Foot of a seated android's upper body, 24 kg, lying flat on a seat. Datum: the waist's axis; x across, y backward.

- Seat: four M8 bolts at x ±100, y ±60.
- Waist frame, standing on top: M5 threads in its feet at x ±36.8, y ±30 and at x 14.3, y ±20.
- Upright wall, 240 mm wide, from y -58 to -48.5: M5 threads in its foot at x ±70, y -53.2.
- Socket panel, 130 mm wide, its rear face at y 96: M5 threads at x ±50, y 91.2.
- Two body shells rest feet on top, each held by M4 screws, at x ±125, y -30 and x ±80, y 75.
- The shells leave a rounded room 298 mm wide, from y -127 to 93; behind it they are open for the panel, 131 mm wide and down to the seat.
- Load: 54 N m forward when the body bows.
- Indoors; edges may be touched. Make 20 a year.

Everything on this list is a hole in one plane, so the part is a flat plate, laser-cut from 4.76 mm aluminium and anodised black. The seat backs it over its whole area against pressure, but not where the bow lifts it. The bow pulls on the rear bolts with about 54 / 0.12 = 450 N, shared by two. Each bolt's 225 N acts 63 mm outside the waist frame's screws and bends the plate with 14.2 N m. Behind a window about 50 mm of its width are left, so the stress is about 14,200 / (50 × 4.76² / 6) = 75 N/mm²; 6061-T6 yields at about 240. The wall covers 2.5 mm of the front two holes, and an M8 cap head, 13 mm across, would reach 4.5 mm into it. The wall's designer is therefore asked for a notch right through its foot at each, at x ±100, 20 mm wide and 40 mm high; without them the front two bolts can't go in. An M8 × 25 is 33 mm long with its head, so it goes in upright.

The ten M5 screws of waist, wall and panel come from below. They are countersunk 3.1 mm deep, so the plate still lies flat. The shells are fitted last and from above, so their four M4 holes are tapped in the plate.

The outline is 268 mm wide, with its corners cut back and rounded to stay inside the shells. Behind, it narrows to the panel's 130 mm and ends at y 99, 3 mm behind the panel. Flush with it at y 96 would be too short: the countersinks of the panel's two screws have a radius of 5.6 mm but would lie 4.8 mm from this edge, so they would break out by 0.8 mm and leave sharp lips. At y 99, 2.2 mm are left behind them. The two corners that stand out there may be touched, so they are rounded by 3 mm. Two windows of 50 × 70 mm save about 90 g.

The model, in build123d:

```python
"""Base plate."""

from build123d import *

CUT = Mode.SUBTRACT


def post(place, d, low, high):
    return place * Solid.make_cylinder(d / 2, high - low, Plane.XY.offset(low))


BASE_T = 4.76
PELVIS_FEET = [(125, -30), (80, 75)]
PANEL_Y = 96
PANEL_W = 130
PITCH = {2: 0.4, 2.5: 0.45, 3: 0.5, 4: 0.7, 5: 0.8}
CLEAR = {2: 2.4, 2.5: 2.9, 3: 3.4, 4: 4.5, 5: 5.5, 8: 9}
SLAB = 9.53


def at(origin, z=(0, 0, 1), x=None):
    """A place whose z points out of the face there."""
    z = Vector(z)
    return Location(Plane(origin, x or ((0, 1, 0) if abs(z.normalized().X) > 0.9 else (1, 0, 0)), z))


def corners(x, y):
    return [(sx * x, sy * y) for sx in (1, -1) for sy in (1, -1)]


def on(points, z=0.0, way=1):
    return [at((x, y, z), (0, 0, way)) for x, y in points]


def drill(places, d, depth=200.0):
    add([post(p, d, -depth, 0) for p in places], mode=CUT)


def tap(places, d, depth=None):
    """Tapped right through, or so deep with the core hole two pitches deeper."""
    drill(places, d, depth or 200)
    if depth:
        drill(places, d - PITCH[d], depth + 2 * PITCH[d])


def countersink(places, d):
    drill(places, CLEAR[d])
    add([p * Solid.make_cone(1.12 * d, d / 2, 0.62 * d, Plane((0, 0, 0), z_dir=(0, 0, -1))) for p in places], mode=CUT)


def outline(*points):
    """A polygon of (x, y) or (x, y, corner radius)."""
    with BuildSketch(mode=Mode.PRIVATE) as shape:
        Polygon(*[p[:2] for p in points], align=None)
        for x, y, r in (p for p in points if len(p) > 2):
            fillet(shape.vertices().sort_by_distance((x, y, 0))[0], r)
    return shape.sketch if shape.sketch.faces()[0].normal_at().Z > 0 else Sketch([-shape.sketch.faces()[0]])


BASE_HOLES = corners(100, 60)  # M8, to the seat
CHEEK_IN, MOTOR_FACE = 32, 9.5  # from the waist's axis to the near faces of the waist frame's side plates and motor plate
CHEEK_FOOT, MOTOR_FOOT = 30, 20  # half the pitch of their screws
BULKHEAD_Y = -58
BULKHEAD_FEET = (-70, 70)
PANEL_FEET = (-50, 50)
BASE_END = 99  # behind the panel, so that its screws' countersinks stay inside the edge


def fork_feet(back=0):
    """The waist frame's screws: four in its two side plates, the cheeks, and two in its motor plate."""
    feet = [*corners(CHEEK_IN + SLAB / 2, CHEEK_FOOT), *[(MOTOR_FACE + SLAB / 2, s * MOTOR_FOOT) for s in (1, -1)]]
    return [(x + back * (x > 0), y) for x, y in feet]


def frame_feet():
    return [(x, BULKHEAD_Y + SLAB / 2) for x in BULKHEAD_FEET] + [(x, PANEL_Y - SLAB / 2) for x in PANEL_FEET]


with BuildPart() as plate:
    with BuildSketch():
        add(outline(*(half := [(134, -68, 10), (134, 45, 20), (100, 80, 20), (PANEL_W / 2, 88), (PANEL_W / 2, BASE_END, 3)]), *[(-x, *rest) for x, *rest in half[::-1]]))
        with Locations((80, 0), (-80, 0)):
            RectangleRounded(50, 70, 12, mode=CUT)
    extrude(amount=BASE_T)
    drill(on(BASE_HOLES, BASE_T), CLEAR[8])
    countersink(on(fork_feet() + frame_feet(), 0, -1), 5)
    tap(on([(s * x, y) for x, y in PELVIS_FEET for s in (1, -1)], BASE_T), 4)

result = plate.part
```
